The tyre gives a small maze robot its grip on smooth painted board, and because travel is counted by wheel turns, its running diameter must be a steady 48 mm. It sits on an aluminium rim 44 mm in diameter; measured from the rim's inner edge, a shoulder 45 mm across fills the first 0.5 mm, and the flat seat ends at 8.2 mm. Each carries 3.6 N and passes on up to 0.17 N m without creeping round the rim. The robots need 600 tyres a year, for use indoors.

Grip and a steady diameter call for a plain solid band in fairly firm rubber: natural rubber of 70 Shore A.

It is moulded small, with a 43.2 mm bore and 47.3 mm outside. Stretched by 0.8 mm on to the rim, it lies tight and grows to 48 mm. Stretch alone is a weak hold against drive torque, so the band is pushed against the shoulder and glued. The seat is π x 44 x 7 = 968 mm²; at 0.5 MPa it holds 484 N, or 10.6 N m at the 22 mm radius.

The 7 mm width ends 0.7 mm short of the seat's outer end. The outer edges have a 0.5 mm radius.

The two-plate mould parts where the tread meets the outer edge's radius. Flash there stands at the very edge of the running face, still at full diameter, so it is trimmed flush before the tyre is fitted; left on, it would disturb the diameter.

The model, in CadQuery:

```python
"""Tyre. 70 Shore A, moulded small: stretched on the rim, it grows to the running size. It is pushed against the lip and glued.

Its axis is z; z = 0 is the middle of its width, which sits 4 mm outward from the rim's inner edge.
"""

import cadquery as cq

TYRE_W = 7
TYRE_EDGE = 0.5
TYRE_STRETCH = 0.8
TYRE_FREE_D = 47.3
RIM_D = 44

# drawn as it leaves the mould
result = (
    cq.Workplane("XY")
    .workplane(offset=-TYRE_W / 2)
    .circle(TYRE_FREE_D / 2)
    .extrude(TYRE_W)
    .edges("%CIRCLE")
    .fillet(TYRE_EDGE)
    .cut(
        cq.Workplane("XY")
        .workplane(offset=-TYRE_W / 2)
        .circle((RIM_D - TYRE_STRETCH) / 2)
        .extrude(TYRE_W)
    )
)
```
